Where a cable bundle dives into a drum on a welding robot, sparks must not follow it. Please design the cover for that opening.

The drum is 300 mm across. Zero is the centre of its window, on the drum's surface. The window is 80 mm along the drum and 64 mm round it; its rubber trim stands 4 mm wider on every side and 2 mm proud. The bundle is 46 mm thick. It comes from behind, lying on the drum, and is held by a saddle that ends 46 mm behind zero, so the cover carries none of its pull. The drum has four holes for 4 mm rivets, 28 mm fore and aft and 18.5° round to each side; the rivets point at the drum's axis. Expect weld spatter and knocks. The yearly need is 300.

The cover has to sit on a cylinder, slope down in front and stay open behind, which sheet metal would only do in several welded pieces. I mould it in PC-ABS of flame class V0, with 3 mm walls throughout.

The roof is 52 mm above the drum outside and 49 mm inside, so the 46 mm bundle passes with 3 mm to spare, and with 1 mm where it rides over the trim. The mouth starts about 41 mm behind zero, 5 mm clear of the saddle. It is 72 mm wide inside, which alone would leave 13 mm open on each side of the bundle, and sparks from behind could follow it in. So I have the mouth packed with glass cloth, which doesn't burn. A strip 1 mm thick and 20 mm wide lies over the bundle, where it fills the 1 mm above the trim, and is folded into a pad at each side, down to the drum. The bundle is round, so the pad is 15 mm thick at the bundle's middle and grows to 28 mm at the drum and under the roof. That makes about 1050 mm² of cloth for the 910 mm² open at each side, so that it sits squeezed and fills the corners too. The strip starts at the saddle, where drum and trim are still under it, and reaches 15 mm into the mouth. The window begins just inside the mouth, and loose packing would drop through it. The strip is therefore bound to the bundle with glass tape and pushed in with it, before the saddle is screwed down. The model below is of the hood alone, without this packing. The mould opens straight away from the drum and parts on its curve. The side walls lean in 3 mm over 72, and the mouth is sloped too, so the part releases.

The rivets stand 18.5° off the pull. Their holes are moulded straight at 5.5 mm: across a 3 mm wall the rivet wanders 1 mm, and the hole has 1.5 to give. That avoids side slides in the tool.

The part in FreeCAD (millimetres):

```python
"""Inlet hood. x runs forward along the drum's axis and y out through the window; the brief's zero is at x = 290, y = 150."""

import math

import FreeCAD as App
import Part
from FreeCAD import Vector

DRUM_R = 150
INLET_X = 290
CAP_WALL = 3
CAP_COVE, CAP_ROUND = 0.5 * CAP_WALL, 1.5 * CAP_WALL  # inside and outside radius of the corners where the hood's walls meet
HOOD_HALF = 56
HOOD_RIVETS = [(x, a) for x in (INLET_X - 28, INLET_X + 28) for a in (-18.5, 18.5)]


def prism(corners, way):
    """A polygon drawn out along the way."""
    return Part.Face(Part.makePolygon(corners + corners[:1])).extrude(way)


def hood_body(t):
    """The hood's outside as it stands on the drum, or its room so far within."""
    back, front, top = INLET_X - 42, INLET_X + 64, DRUM_R + 52 - t
    start = back - 10 * t

    section = [(130, 41 - t), (top, 38 - t), (top, t - 38), (130, t - 41)]
    body = prism([Vector(start, y, z) for y, z in section], Vector(front + 10 - start, 0, 0))
    shoulders = [e for e in body.Edges if e.BoundBox.XLength > 1 and e.CenterOfMass.y > top - 0.01]
    body = body.makeFillet(8 - t, shoulders)

    side = [(200, 130), (front - 1.2 * t, 130), (front - 56 - 1.2 * t, 210), (200, 210)]
    body = body.common(prism([Vector(x, y, -50) for x, y in side], Vector(0, 0, 100))).removeSplitter()

    # round the sloping front, all but its bottom edge
    slope = max(body.Faces, key=lambda f: f.CenterOfMass.x)
    body = body.makeFillet(CAP_ROUND - t, [e for e in slope.Edges if e.CenterOfMass.y > 131])

    # cove where the hood meets the drum
    r = DRUM_R + CAP_WALL - t
    drum = Part.makeCylinder(r, front + 50 - start, Vector(start, 0, 0), Vector(1, 0, 0))
    body = body.fuse(drum).removeSplitter()
    foot = [
        e for e in body.Edges
        if e.CenterOfMass.x > back + 1
        and e.CenterOfMass.y > 130
        and all(abs(math.hypot(v.Y, v.Z) - r) < 0.001 for v in e.Vertexes)
    ]
    return body.makeFillet(CAP_COVE + t, foot)


def hood_holes():
    r = DRUM_R + CAP_WALL / 2
    return [
        Part.makeCylinder(5.5 / 2, 20, Vector(x, 130, r * math.sin(math.radians(a))), Vector(0, 1, 0))
        for x, a in HOOD_RIVETS
    ]


hood = hood_body(0).common(Part.makeBox(INLET_X + 60, 110, 2 * HOOD_HALF, Vector(0, 100, -HOOD_HALF)))
hood = hood.cut(hood_body(CAP_WALL))

mouth = [(INLET_X - 42, 130), (INLET_X - 38, 210), (200, 210), (200, 130)]
hood = hood.cut(prism([Vector(x, y, -60) for x, y in mouth], Vector(0, 0, 120)))  # draft of the mouth, which is packed with glass cloth round the bundle

for hole in hood_holes():
    hood = hood.cut(hole)

result = hood.removeSplitter()
Part.show(result)
```
